This is the fixed half of a multicopter's outrunner motor; we build 1,600 a year, half of them hanging upside down in light rain.

z = 0 is the seat on the motor plate. The plate has a 27.9 mm pilot, 2 mm high, and four M5 screws on a 50 mm circle that reach 8 mm into your part. Two 12 × 28 × 8 bearings lie at z = 4 to 12 and 29 to 37, with their outer rings held from moving toward each other. The stator has a 40 mm bore; it rests at z = 10 and ends at z = 32. The turning bell, 114 mm inside, has its rim at z = 2.5.

Three 5.8 mm phase wires come in side by side along the plate, from any of four sides. They lie in a channel in the plate, 20 mm wide and 8 mm deep, which passes under the bell's rim and ends 40 mm from the axis. Air has to reach the windings. Thrust is 285 N either way, torque 13 N m.

Bearings and stator must share one axis, or the air gap is narrower on one side. I turn both bearing seats and the stator's seat in one chucking, from 6061-T6, which also leads heat from the stator to the plate.

The bearings press into 27.98 mm seats against shoulders of 24 mm bore, so thrust either way lands on metal. The lower seat is open at the bottom and drops over the pilot. The post is 40.08 mm outside for a press fit in the stator, with 6 mm of wall round the bearings. The stator rests on a 64 mm hub, which is 10 mm thick and takes the M5 threads.

A thin flange, 104 mm across and 2 mm thick, stays 5 mm clear of the bell all round. Four notches in it, 20 mm wide, let the 17.4 mm of wires through whichever way the base is screwed on. Four 16 mm vents between them let air in, and four 10 mm holes lighten the hub. The vents lie on a 42 mm radius, which leaves 2 mm of metal to the rim and 2 mm to the hub. On 45 mm they would run 1 mm past the rim and open it over 8 mm, with eight sharp points of 27° that can cut a fitter's fingers.

The part in build123d (millimetres):

```python
"""Motor base. Between the vents, four wide notches are cut in the rim, so that the three phase wires pass side by side whichever way the base is screwed on."""

from collections import namedtuple
from math import cos, radians, sin
from build123d import *

PITCH = {3: 0.5, 4: 0.7, 5: 0.8, 6: 1, 8: 1.25, 10: 1.5}
LEAD_IN = 0.5
PHASE_WAY = 20
MOTOR_SCREW_R, BASE_R, BASE_HUB_R, BASE_HOLE_R, BASE_HOLE_D = 25, 52, 32, 25.5, 10
BASE_VENT_R, BASE_VENT_D, BASE_FLANGE_T = 42, 16, 2  # the vents stay 2 mm inside the rim, so that it has no sharp points
BASE_NOTCHES, BASE_NOTCH_R = 4, 46  # ways for the phase wires, and the centres of their round ends
STATOR_BORE = 40
STATOR_Z = 10
BEARING_D = 28
BEARING_W = 8
BEARING_Z = (4, 29)
BASE_H = 37
Z = Vector(0, 0, 1)
Drilling = namedtuple("Drilling", "at along d depth tap blind sink ream", defaults=(False, False, 0, False))


def drill(holes):
    for h in holes:
        with Locations(Plane(h.at, z_dir=-Vector(h.along))):
            down = (Align.CENTER, Align.CENTER, Align.MAX)
            Cylinder(h.d / 2, h.depth, align=down, mode=Mode.SUBTRACT)
            if h.blind and h.tap:
                Cylinder((h.d - PITCH[h.d]) / 2, h.depth + 3 * PITCH[h.d], align=down, mode=Mode.SUBTRACT)
            if h.sink:
                Cone(h.d / 2, h.sink / 2, (h.sink - h.d) / 2, align=down, mode=Mode.SUBTRACT)


def polar(r, angle):
    return r * cos(radians(angle)), r * sin(radians(angle))


def square(r, turn=45):
    """Four places on a bolt circle."""
    return [polar(r, turn + 90 * k) for k in range(4)]


def outline(*points, mode=Mode.ADD):
    """A polygon, whichever way round its points go."""
    area = sum(a[0] * b[1] - a[1] * b[0] for a, b in zip(points, points[1:] + points[:1]))
    return Polygon(*(points if area > 0 else points[::-1]), align=None, mode=mode)


def turned(profile):
    """A solid of revolution about z from (radius, z) points."""
    with BuildPart() as body:
        with BuildSketch(Plane.XZ):
            outline(*profile)
        revolve(axis=Axis.Z)
    return body.part


BASE_OUTSIDE = [(STATOR_BORE / 2 - LEAD_IN, BASE_H), (STATOR_BORE / 2 + 0.04, BASE_H - LEAD_IN), (STATOR_BORE / 2 + 0.04, STATOR_Z), (BASE_HUB_R, STATOR_Z), (BASE_HUB_R, BASE_FLANGE_T),
                (BASE_R, BASE_FLANGE_T), (BASE_R, 0)]
BASE_SHOULDER_R, BASE_SEAT_R = BEARING_D / 2 - 2, (BEARING_D - 0.02) / 2  # N7 for two 6001 bearings of clearance C3
BASE_UPPER_SEAT = [(BASE_SEAT_R + LEAD_IN, BASE_H), (BASE_SEAT_R, BASE_H - LEAD_IN), (BASE_SEAT_R, BEARING_Z[1]), (BASE_SHOULDER_R, BEARING_Z[1])]
BASE_LOWER_SEAT = [(BASE_SEAT_R + LEAD_IN, 0), (BASE_SEAT_R, LEAD_IN), (BASE_SEAT_R, BEARING_Z[0] + BEARING_W), (BASE_SHOULDER_R, BEARING_Z[0] + BEARING_W)]
BASE_HOLES = [*(Drilling((*p, 0), Z, 5, STATOR_Z, tap=True) for p in square(MOTOR_SCREW_R)), *(Drilling((*p, 0), Z, BASE_VENT_D, BASE_FLANGE_T) for p in square(BASE_VENT_R)),
              *(Drilling((*p, 0), Z, BASE_HOLE_D, STATOR_Z) for p in square(BASE_HOLE_R, 0))]

with BuildPart() as base:
    add(turned(BASE_OUTSIDE + BASE_LOWER_SEAT + BASE_UPPER_SEAT[::-1]))
    with BuildSketch(), PolarLocations(BASE_R, BASE_NOTCHES):
        SlotCenterToCenter(2 * (BASE_R - BASE_NOTCH_R), PHASE_WAY)
    extrude(amount=BASE_FLANGE_T, mode=Mode.SUBTRACT)
    drill(BASE_HOLES)

result = base.part
```
